This cover closes the underside of a drone's motor mount, which is 110 mm long and 74 mm wide with bowed sides, and it carries the spray nozzle. From the motor's axis, four M2.5 screws go up into the mount at (±42, ±28), and an M5 screw at (38, 0) holds the 24 mm round foot of the nozzle's stalk. A 6 mm hose slants down through the cover about 17 mm from the motor's axis, toward the stalk. The nozzle's tip hangs 130 mm below the mount and may be knocked with 20 N from any side. It is wet with spray in use; 1,200 a year.

The knock gives 20 N × 0.13 m = 2.6 N m at the stalk's foot, and that sets the thickness. I choose 3 mm phenolic laminate, which is light and does not corrode. Beside the foot about 50 mm of width is left next to the hose's opening. Even if that section takes the whole moment, the stress is 6 × 2,600 / (50 × 3²) = 35 MPa, roughly a third of what such laminate bears in bending.

It is a flat plate, routed in one go with all its holes. The outline follows the mount, so no edge stands out. The hose's opening is 38 × 20 mm with 3 mm corners, wide enough to feed the hose through by hand. It ends 2 mm short of the stalk's foot, which therefore sits on solid material all round. The screw holes are plain clearance holes, because the threads are in the metal parts on either side.

CAD program (build123d, mm):

```python
"""Mount cover."""

from build123d import *

M25_CLEAR = 2.9
M5_CLEAR = 5.5
COVER_T = 3
MOUNT_L, MOUNT_Y, CORNER_X, CORNER_Y, CORNER_R = 55, 37, 46, 32, 9
COVER_SCREWS = [(sx * 42, sy * 28) for sx in (1, -1) for sy in (1, -1)]
STALK_X = 38
HOSE_PORT_X = 17


def barrel(inset=0):
    """The motor mount's plan, without its neck."""
    x, y = CORNER_X - inset, CORNER_Y - inset
    with BuildSketch() as outline:
        with BuildLine():
            for s in (1, -1):
                ThreePointArc((s * x, -s * y), (s * (MOUNT_L - inset), 0), (s * x, s * y))
                ThreePointArc((s * x, s * y), (0, s * (MOUNT_Y - inset)), (-s * x, s * y))
        make_face()
        fillet(outline.vertices(), CORNER_R - inset)
    return outline.sketch


with BuildPart() as cover:
    with BuildSketch():
        add(barrel())
        with Locations(*COVER_SCREWS):
            Circle(M25_CLEAR / 2, mode=Mode.SUBTRACT)
        with Locations((STALK_X, 0)):
            Circle(M5_CLEAR / 2, mode=Mode.SUBTRACT)
        with Locations((HOSE_PORT_X - 12, 0)):
            RectangleRounded(38, 20, 3, mode=Mode.SUBTRACT)  # for the hose
    extrude(amount=COVER_T)

result = cover.part
```
